This part is the outer half of a crawler's left side frame; it meets its inner half along the chain line and carries one side of five track rollers. From a datum on the ground, on the chain line, under the middle roller (x to the rear), the roller bolts are M14 at height 146 and x = 0, ±225 and ±450, and the inner face must stand 77 mm from the chain line. An end plate closes the frame at x = 525. The front idler, 86 mm wide and 130 mm in tread radius, has its axis at x = −759.5, height 242, moves back 40 mm and rises through the top. A grease valve behind the wall needs an opening of at least 70 mm, centred at x = −278, height 265, with a removable cover. Stay between heights 110 and 365. Half of a 16.4 kN kerb load can act at any roller or at the idler, in mud and stones; 120 are needed a year.

The wall has to hold roller bolts in line, let a wheel through its top and join a twin at the middle. One 8 mm S355 plate does this: laser cut, then bent once at 10 mm inside radius into a wall 205 mm high and half a roof, 85 mm wide. A single bend suits 120 a year and leaves the inside open for welding before the halves are joined.

The roof is cut back to 47 mm from the chain line, 4 mm clear of the idler's side, as far as x = −557, with a 25 mm corner radius. With 16.4 kN on the idler, the joined frame bends by 16.4 × 0.202 = 3.3 kNm at the end of that slot, only about 25 MPa.

Roller holes are 15.5 mm for M14, which leaves room for welding error. The valve opening is 72 mm, with two M8 holes 96 mm apart for its cover. The lower front corner is cut off by 75 mm.

The part in build123d (millimetres):

```python
"""Left outer wall."""

from functools import cache
from build123d import *

LEFT = -1
ROLLER_PITCH, ROLLERS, ROLLER_Z = 225, 5, 146
ROLLER_XS = [(k - ROLLERS // 2) * ROLLER_PITCH for k in range(ROLLERS)]
FRAME_W, FRAME_T, FRAME_BEND = 170, 8, 10
FRAME_BOTTOM, FRAME_TOP = 128, 333
FRAME_IN = FRAME_W / 2 - FRAME_T
FRAME_EAVE = FRAME_TOP - FRAME_T - FRAME_BEND
NOSE_X, ROOF_X, FRAME_END = -828, -800, 525
NOSE_CHAMFER, NOSE_BROW = 75, 306
SLOT_W, SLOT_END, SLOT_R = 94, -557, 25
ACCESS_X = -278
ACCESS_Z = 265
ACCESS_SPAN = 96
ACCESS_HOLE = 72
ROLLER_BOLT_HOLE = 15.5


def outline(points, plane=Plane.XY):
    """A closed outline through points; a third number rounds that corner."""
    with BuildSketch(plane) as sketch:
        with BuildLine():
            Polyline(*[p[:2] for p in points], close=True)
        make_face()
        for x, y, r in (p for p in points if len(p) > 2):
            fillet(sketch.vertices().sort_by_distance((x, y, 0))[0], r)
    return sketch.sketch


def both_ends(points):
    """Adds the mirror image, in the second coordinate, of a run of points."""
    return [*points, *[(a, -b, *r) for a, b, *r in reversed(points)]]


NOSE = [(NOSE_X + NOSE_CHAMFER, FRAME_BOTTOM), (NOSE_X, FRAME_BOTTOM + NOSE_CHAMFER), (NOSE_X, NOSE_BROW), (ROOF_X, FRAME_EAVE)]


@cache
def make_frame_angle(wall):
    """Half of a side frame, its wall to the left or right; its origin lies on the floor, on the chain line, under the middle roller.
    Two are butt welded along the roof from both sides, as the brake's punch is too shallow for a whole channel"""
    out, inside = wall * FRAME_W / 2, wall * FRAME_IN
    section = [(0, FRAME_TOP), (out, FRAME_TOP, FRAME_BEND + FRAME_T), (out, FRAME_BOTTOM), (inside, FRAME_BOTTOM), (inside, FRAME_TOP - FRAME_T, FRAME_BEND), (0, FRAME_TOP - FRAME_T)]
    with BuildPart() as angle:
        extrude(outline(section, Plane.YZ.offset(NOSE_X)), FRAME_END - NOSE_X, dir=(1, 0, 0))
        extrude(outline([*NOSE, (ROOF_X, FRAME_TOP), (FRAME_END, FRAME_TOP), (FRAME_END, FRAME_BOTTOM)], Plane.XZ), FRAME_W, both=True, mode=Mode.INTERSECT)
        extrude(outline(both_ends([(NOSE_X, SLOT_W / 2), (SLOT_END, SLOT_W / 2, SLOT_R)]), Plane.XY.offset(FRAME_TOP)), 2 * FRAME_T, both=True, mode=Mode.SUBTRACT)
        with BuildSketch(Plane.XZ):
            with Locations(*[(x, ROLLER_Z) for x in ROLLER_XS]):
                Circle(ROLLER_BOLT_HOLE / 2)
        extrude(amount=FRAME_W, both=True, mode=Mode.SUBTRACT)
    return angle.part


side = LEFT

with BuildPart() as wall:
    add(make_frame_angle(side))
    with BuildSketch(Plane.XZ):  # grease valve opening and its two M8 holes
        with Locations((ACCESS_X, ACCESS_Z)):
            Circle(ACCESS_HOLE / 2)
            with GridLocations(ACCESS_SPAN, 0, 2, 1):
                Circle(4)
    extrude(amount=FRAME_W, both=True, mode=Mode.SUBTRACT)

result = wall.part
```
